A servo sits in a drone's port wing and comes out downward with its cover. This part gives the cover a firm seat in the thin lower skin. Datum: the bay's middle, z from the wing's chord plane.
- Cover: 91 x 65 x 3 mm (span x chord), outer face at z −10, flush with the skin. Four M3 screws on 80 x 46 into inserts 4 mm long.
- Servo with plug, 53 x 54 mm, must pass through, and so must the cover's two lugs that hold it, which reach from 25.7 mm ahead to 29.7 mm behind.
- The lower skin is 1.5 mm thick and curved, with its inner face at about z −8.5 in the middle, −9.4 at the cover's front edge and −7.3 at its rear edge; bond line 0.15.
- Chordwise room: spar sleeve 38 mm ahead, web 38 mm behind.
- A spar end above, its underside at z −1.
- The servo's 5 N m peak comes back through the cover: on its 25 mm arm the pushrod bears 200 N along the chord, at z −20.6 and 29 mm outboard.

60 a year.

One face must follow a curved skin and the other must be flat, which at 60 a year is work for powder printing in PA12: no tool, and no machining of a curved face.

The flat seat lies at z −7, so the 3 mm cover ends flush in the middle. But the skin slopes: a flat cover lies 0.9 mm deep at its front edge and stands 1.2 mm proud at its rear edge. To be flush all over, the cover's outer face has to slope with the skin, from 3.9 mm thick in front to 1.8 mm behind; this is asked of the cover's designer. That alone would leave 2.1 mm under the rear lug and double the bending stress there, so the cover's inner face is also asked to rise within the window, by 1.1 mm at its rear end, to keep it 3 mm thick; it still clears the servo by 0.5 mm. The seat stays flat. The recess is 92 x 66 mm, 0.5 mm round the cover. The window is 68 x 61 mm, which leaves the servo 7 mm in all along the chord and more along the span, where its lead must bend. It reaches from 30 mm ahead of the middle to 31 mm behind: at 30 mm behind, the cover's rear lug would clear its edge by only 0.3 mm, too little between two printed parts; now it has 1.3 mm. The ledge behind the window is 2 mm wide, and the cover lies on 1.5 mm of it. The pocket in the foam core above also ends 0.3 mm behind that lug, and the core's designer is asked to move its edge back by the same 1 mm.

The ledge is 5 mm thick, enough for the 4 mm inserts, and its top at z −2 passes 1 mm under the spar. The screws sit in the 12 mm wide end ledges. There the pushrod's 200 N, 13.6 mm under the seat, tilts the cover with 2.7 N m; over 46 mm that is 59 N, shared by two screws. All four take the 200 N in shear, at most 79 N on one, since the rod lies outboard.

Outside, the frame is 106 x 75 mm. The chordwise rim is only 4.5 mm wide, because sleeve and web leave 76 mm.

The part in CadQuery (millimetres):

```python
"""Servo bay frame port.

X runs to port from the aircraft's middle, Y aft from its nose, Z up from the chord plane; the bay's middle is at (420, 998, 0).
"""

import math
import cadquery as cq

BOND = 0.15              # adhesive line
SHELL = 1.5
TRAILING = 1162
ROOT = 285
FOLD = 820
WING = [(ROOT, 788, TRAILING, 27, 12), (FOLD, 857, TRAILING, 22, 9.5)]
# The servo's window lies so far back from the bay's middle, to clear the cover's rear lug
SERVO_BAY = dict(at=(420, 998), opening=(92, 66), window=(68, 61), back=0.5, screws=(80, 46), seat=-7)


def between(rows, station):
    """The row at a station on a straight taper."""
    a, b = rows[0], rows[-1]
    return tuple(u + (v - u) * (station - a[0]) / (b[0] - a[0]) for u, v in zip(a, b))


def thickness(s):
    """The four-digit NACA thickness at a fraction of the chord, 1 at its greatest."""
    return 2.969 * math.sqrt(s) - 1.26 * s - 3.516 * s ** 2 + 2.843 * s ** 3 - 1.036 * s ** 4


def airfoil(station):
    """The lower half of the section inside the shell and its bond line, from 20 to 90 % of the chord."""
    x, leading, trailing, _, low = between(WING, station)
    front, chord, low = leading + SHELL, trailing - leading - 2 * SHELL - 0.5, low - SHELL
    spots = [k / 20 for k in range(4, 19)]
    arch = [(front + chord * s, BOND - low * thickness(s) - 0.5 * s) for s in spots]
    return (
        cq.Workplane("YZ", origin=(x, 0, 0))
        .moveTo(*arch[0])
        .spline(arch[1:], includeCurrent=True)
        .lineTo(arch[-1][0], 0)
        .lineTo(arch[0][0], 0)
        .close()
        .val()
    )


def bay_block(bay, size, top, depth, back=0):
    """A block with rounded corners that hangs down from top in the bay's middle."""
    x, y = bay["at"]
    return (
        cq.Workplane("XY", origin=(x, y + back, top))
        .rect(*size)
        .extrude(-depth)
        .edges("|Z")
        .fillet(4)
    )


bay = SERVO_BAY
outside = (bay["opening"][0] + 14, bay["opening"][1] + 9)
wing = cq.Workplane(obj=cq.Solid.makeLoft([airfoil(ROOT), airfoil(FOLD)], True))

# for M3 inserts
inserts = (
    cq.Workplane("XY", origin=(*bay["at"], -20))
    .rarray(*bay["screws"], 2, 2)
    .circle(2)
    .extrude(40)
)

result = (
    bay_block(bay, outside, bay["seat"] + 5, 15)
    .intersect(wing)
    .cut(bay_block(bay, bay["opening"], bay["seat"], 15))
    .cut(bay_block(bay, bay["window"], 15, 30, bay["back"]))
    .cut(inserts)
)
```
